A fairing is needed over the hub of a drone's two-blade propeller, 60 a year, turning at up to 9,000 rpm. Forward from the front face of the disc behind the propeller, that disc is 59 mm across and 1.5 mm thick, with six 13 mm holes on a 39 mm circle, one of them in line with a blade; the propeller's hub is 24 mm across and 16 mm long, its blades are 14 mm wide where they leave the fairing, a nut reaches 27 mm, and the shaft ends at 31.5 mm with an M3 thread 9 mm deep. The fixed housing behind is 62 mm across and begins 3 mm behind that face; the fairing must continue its line, run true, and come off with one key.

At this speed the danger is that the fairing opens. Slots for the blades, 17 mm wide, cut its skirt into two halves, and each half of about 1.8 g is thrown outward with some 36 N at 9,000 rpm.

So each half has two 3 mm pegs that reach into the disc's holes and bear on their outer edges. They sit at 60 degrees to the blades, where the disc has holes and the skirt is whole. Thickened lugs join them to the wall.

Printed PA12 makes pegs, lugs and a 0.9 mm wall in one light piece, which is then painted. The outside is 62 mm across and about 78 mm long. Its rear edge stops 1 mm short of the fixed housing.

A recess centres the skirt on the disc's rim with 0.1 mm play, and a ledge seats on its face. One M3 screw goes down a 6 mm hole in the tip and clamps a 2.6 mm wall near the shaft's end, to pull the skirt onto the disc. That wall clears the shaft's end by 0.5 mm, because printed PA12 can be some 0.3 mm out: with a gap of only 0.1 mm, it might land on the shaft before the ledge seats. An M3 x 10 screw then has 6.9 mm of thread.

The part in build123d (millimetres):

```python
"""Spinner. The blades' slots part its skirt; two pegs hold each half in at speed.
Z points forward from its rear edge, 2 mm behind the front face of the disc (the backplate); the blades lie along X."""

import math
from build123d import *

GLUE = 0.1  # here the play at the disc's rim and at the pegs
NACELLE_R = 31
FIREWALL_Y = -67
FIREWALL_T = 5
MOTOR_L = 54
HUB_Y = FIREWALL_Y - FIREWALL_T - MOTOR_L
HUB_L = 17.5
BACKPLATE_R, BACKPLATE_T = 29.5, 1.5
BACKPLATE_HOLE, BACKPLATE_PCD, BACKPLATE_HOLES = 13, 39, 6
PROP_HUB_L = 16
SPINNER_Y, SPINNER_L, SPINNER_WALL, SPINNER_SLOT, SPINNER_SEAT = -143, 79, 0.9, 17, 36.6  # the wall under the screw's seat clears the shaft's end by 0.5
SPINNER_PEG_D, SPINNER_LUG = 3, (1.5, 5)  # a lug carries each peg: thick over the peg and at the wall


def steps(a, b, count):
    return [a + (b - a) * k / count for k in range(count + 1)]


def patch(x, y):
    """Adds a rectangle between two values on each axis to the sketch."""
    with Locations((sum(x) / 2, sum(y) / 2)):
        Rectangle(x[1] - x[0], y[1] - y[0])


CUT = Mode.SUBTRACT
SPINNER_STEP = SPINNER_Y - (HUB_Y - HUB_L - BACKPLATE_T)


def make_spinner_peg():
    """Bears on the outer edge of a hole in the backplate."""
    at, wall = (BACKPLATE_PCD + BACKPLATE_HOLE - SPINNER_PEG_D) / 2 - GLUE, NACELLE_R - 0.5
    tip, (low, high) = at - SPINNER_PEG_D / 2 - 0.5, SPINNER_LUG
    with BuildPart() as peg:
        with Locations((at, 0, SPINNER_STEP / 2)):
            Cylinder(SPINNER_PEG_D / 2, SPINNER_STEP)
        chamfer(peg.edges().sort_by(Axis.Z)[0], SPINNER_STEP - BACKPLATE_T)
        with BuildSketch(Plane.XZ):
            Polygon((tip, SPINNER_STEP), (wall, SPINNER_STEP), (wall, SPINNER_STEP + high), (tip, SPINNER_STEP + low), align=None)
        extrude(amount=SPINNER_PEG_D / 2 + 0.2, both=True)
    return peg.part


def ogive(r, length, end):
    return [(r * (1 - (z / length) ** 2) ** 0.65, z) for z in (end * math.sin(t) for t in steps(0, math.pi / 2.2, 8))]
outside, inside = ogive(NACELLE_R, SPINNER_L, SPINNER_L - 0.3), ogive(NACELLE_R - SPINNER_WALL, SPINNER_L - 2, SPINNER_L - 6)
peg, pitch = make_spinner_peg(), 360 / BACKPLATE_HOLES
with BuildPart() as spinner:
    with BuildSketch(Plane.XZ):
        with BuildLine():
            Spline(*outside)
            Spline(*inside)
            Line(outside[0], inside[0])
            Polyline(outside[-1], (3, outside[-1][1]), (3, SPINNER_SEAT), (1.7, SPINNER_SEAT), (1.7, SPINNER_SEAT - 2.6), (4, SPINNER_SEAT - 2.6), (4, inside[-1][1]), inside[-1])
        make_face()
        patch((BACKPLATE_R + GLUE, NACELLE_R - 0.5), (0, SPINNER_STEP))  # centres on the backplate and seats on its face
        patch((BACKPLATE_R - 1.3, NACELLE_R - 0.5), (SPINNER_STEP, SPINNER_STEP + 2))
    revolve(axis=Axis.Z)
    with BuildSketch(Plane.YZ):
        SlotCenterToCenter(2 * SPINNER_STEP + PROP_HUB_L, SPINNER_SLOT, rotation=90)
    extrude(amount=NACELLE_R + 1, both=True, mode=CUT)
    with PolarLocations(0, 2), Locations(Rot(0, 0, pitch), Rot(0, 0, 2 * pitch)):
        add(peg)

result = spinner.part
```
